The vertical beam of a gantry slides past a carriage plate. If its drive overruns, a block on the beam must bring a rubber buffer against the plate's edge. There is one block for each end of travel, 40 a year in all.

- Datum: the beam's face, and the face of the block that carries the buffer.
- The plate is 12 mm thick, and its middle is 36 mm above the beam's face.
- The buffer is 25 mm in diameter and 20 mm long, with an M6 stud of 8 mm.
- A steel strip, 20 × 5 mm, lies in the beam's slot, 4.5 mm under the face. It is held lengthwise and can be tapped where needed.
- 16 kg arrive at up to 0.75 m/s while the drive pushes with 1,000 N. Allow for 3.5 kN at the buffer.
- The block must not creep along the beam.

A force 36 mm above the beam tries to tip the block over its rear edge, so length and screw places come first. The block is 43 mm long with M6 screws 21 and 34 mm from the buffer's face. Their levers to the rear edge are 22 and 9 mm, and the front screw takes 3,500·36/(22 + 9²/22) = 4.9 kN. An M6 screw of class 8.8 bears about 11 kN. Both screws enter the held strip, so the block can't creep.

The block is 30 mm wide and 50 mm high. Its chamfers leave a face 26 mm wide, which backs the whole 25 mm buffer at its height of 36 mm. The stud's blind hole ends 12 mm deep, short of the first screw hole.

It is milled from 6061-T6 in two set-ups, drilled from the buffer's side and anodised. The screw heads are sunk, and the upright edges have 2 mm chamfers.

The model, in FreeCAD:

```python
"""Stop block. Stands on the beam's face, z = 0; its buffer, on the face x = 0, meets the edge of the carriage plate."""

import FreeCAD as App
import Part
from FreeCAD import Vector

STOP_L = 43
STOP_W = 30
STOP_H = 50
STOP_HOLES = (21, 34)
BUFFER_STUD = 8

RUNNER_H = 30
PLATE_T = 12
PITCH = {3: 0.5, 4: 0.7, 5: 0.8, 6: 1, 8: 1.25, 10: 1.5, 16: 2}
CLEAR = {3: 3.4, 4: 4.5, 5: 5.5, 6: 6.6, 8: 9, 10: 11}
COUNTERBORE = {4: (8, 4.5), 5: (9.5, 5.5), 6: (11, 6.5), 8: (14, 8.5)}
X, Z = Vector(1, 0, 0), Vector(0, 0, 1)


def bore(shape, places, way, d, depth):
    """Holes that start at the given points and run along way."""
    return shape.cut([Part.makeCylinder(d / 2, depth, p, way) for p in places])


def clear_holes(shape, places, way, d, depth):
    return bore(shape, places, way, CLEAR[d], depth)


def counterbores(shape, places, way, d, depth):
    shape = clear_holes(shape, places, way, d, depth)
    return bore(shape, places, way, *COUNTERBORE[d])


def blind_threads(shape, places, way, d, depth):
    shape = bore(shape, places, way, d, depth)
    return bore(shape, places, way, d - PITCH[d], depth + 3 * PITCH[d])


STOP_SCREWS = [Vector(x, 0, STOP_H) for x in STOP_HOLES]
BUFFER_SEAT = [Vector(0, 0, RUNNER_H + PLATE_T / 2)]

stop = Part.makeBox(STOP_L, STOP_W, STOP_H, Vector(0, -STOP_W / 2, 0))
stop = stop.makeChamfer(2, [e for e in stop.Edges if e.BoundBox.ZLength > STOP_H / 2])
stop = counterbores(stop, STOP_SCREWS, -Z, 6, STOP_H)
stop = blind_threads(stop, BUFFER_SEAT, X, 6, BUFFER_STUD + 1)

result = stop
Part.show(result)
```
